A palm-size toy aircraft flies on six small rotors. Three of them turn anticlockwise seen from above, and this is their propeller. Heights are from the motor's front face.

- Motor shaft: 0.8 mm across, upright, ending 4.5 mm up.
- A fixed cap round the shaft reaches 1 mm up; don't touch it.
- Neighbouring rotors of equal size stand 45 mm away; fixed parts begin 22.4 mm from the axis at blade height.
- Lift: 0.06 N at 25,500 rpm in a hover, 0.13 N at 35,800 rpm.
- Speed without load: up to 50,000 rpm. Peak torque: 0.9 mN m.
- The owner pulls it off and presses on a new one by hand.
- It sometimes strikes walls and furniture.
- 300,000 a year.

Blades that hit furniture need a tough plastic, so this is PA6, injection moulded and gated at the hub. A diameter of 38 mm leaves 7 mm to the next rotor's circle.

The two blades are about 6 mm wide at a third of the radius. They twist from 28° near the hub to 14° at the tip, because the tip moves faster through the air. They thin from 0.8 to 0.45 mm. At 50,000 rpm a 0.05 g blade centred 10 mm out pulls about 14 N, some 5 MPa at its root.

Peak torque at the shaft's surface is 0.9 / 0.4 = 2.3 N. Three flats on a 0.74 mm circle crush on the 0.8 mm shaft, while the 1 mm bore between them keeps the hub from being stretched all round. The bore is 2.8 mm deep and blind, so the shaft's end stops the hub 0.7 mm above the cap.

The part in CadQuery (millimetres):

```python
"""Propeller A, from the underside of its hub, 1.7 mm above the motor's front face. MOTOR_Z and PROP_Z are heights in the whole aircraft."""

import math
import cadquery as cq

SHAFT_L = 4.5
MOTOR_Z = 22.7  # the can's front face
PROP_Z = 24.4
PROP_D = 38
HUB_D, HUB_H = 4.5, 6.7
HUB_NECK_D, HUB_NECK_H = 3.2, 0.8
HUB_BORE, HUB_GRIP = 1, 0.74  # three flats in the bore crush on the 0.8 mm shaft, so the hub is not stretched
BLADE = [  # radius, leading edge, trailing edge, height of the chord's middle, pitch angle, thickness
    (1, 1.4, -1.4, 3.05, 36, 0.9), (4, 2.4, -2.6, 3.1, 28, 0.8), (7, 2.9, -3.1, 3.2, 22, 0.7), (10, 2.9, -3, 3.3, 19, 0.65),
    (13, 2.7, -2.6, 3.4, 17, 0.6), (15.5, 2.35, -2.2, 3.5, 15.5, 0.6), (17.3, 1.9, -1.75, 3.55, 14.5, 0.6), (18.4, 1.3, -1.2, 3.6, 14, 0.55),
    (PROP_D / 2, 0.5, -0.45, 3.6, 14, 0.45)]
BLADE_EDGE = 0.3
CAMBER = 0.04


def slope(degrees):
    return math.tan(math.radians(degrees))


def blade_line(row, hand, lift=0):
    """Points across a blade from trailing to leading edge: its cambered middle line, or with lift 1 and -1 its faces."""
    r, lead, trail, z, pitch, thick = row
    chord, points = lead - trail, []
    for s in (k / 6 for k in range(7)):
        swell = 4 * s * (1 - s)
        rise = (s - 0.5) * chord * slope(pitch) + CAMBER * chord * swell + lift * (BLADE_EDGE + (thick - BLADE_EDGE) * swell ** 0.7) / 2
        points.append(cq.Vector(r, hand * (trail + s * chord), z + rise))
    return points


hand = 1

sections = []
for row in BLADE:
    over, under = blade_line(row, hand, 1), blade_line(row, hand, -1)
    sections.append(cq.Wire.assembleEdges([
        cq.Edge.makeSpline(over), cq.Edge.makeLine(over[-1], under[-1]),
        cq.Edge.makeSpline(under[::-1]), cq.Edge.makeLine(under[0], over[0])]))
blade, r = cq.Workplane(obj=cq.Solid.makeLoft(sections)), HUB_D / 2

hub = (
    cq.Workplane("XZ")
    .moveTo(0, 0)
    .lineTo(HUB_NECK_D / 2, 0)
    .lineTo(HUB_NECK_D / 2, HUB_NECK_H)
    .lineTo(r, HUB_NECK_H + 0.6)
    .lineTo(r, HUB_H - r)
    .threePointArc((r * math.sqrt(0.5), HUB_H - r + r * math.sqrt(0.5)), (0, HUB_H))
    .close()
    .revolve(360, (0, 0), (0, 1))
)

bore_depth = MOTOR_Z + SHAFT_L - PROP_Z  # the shaft's end bottoms in the bore
half_side = HUB_GRIP / 2 * math.sqrt(3)
flats = (
    cq.Workplane("XY")
    .polyline([(HUB_GRIP, 0), (-HUB_GRIP / 2, half_side), (-HUB_GRIP / 2, -half_side)])
    .close()
    .extrude(bore_depth)
)
bore = cq.Workplane("XY").circle(HUB_BORE / 2).extrude(bore_depth).intersect(flats)
lead_in = cq.Workplane(obj=cq.Solid.makeCone(HUB_BORE / 2 + 0.2, HUB_GRIP / 2 - 0.05, 0.4))

result = (
    hub
    .union(blade)
    .union(blade.rotate((0, 0, 0), (0, 0, 1), 180))
    .cut(bore)
    .cut(lead_in)
)
```
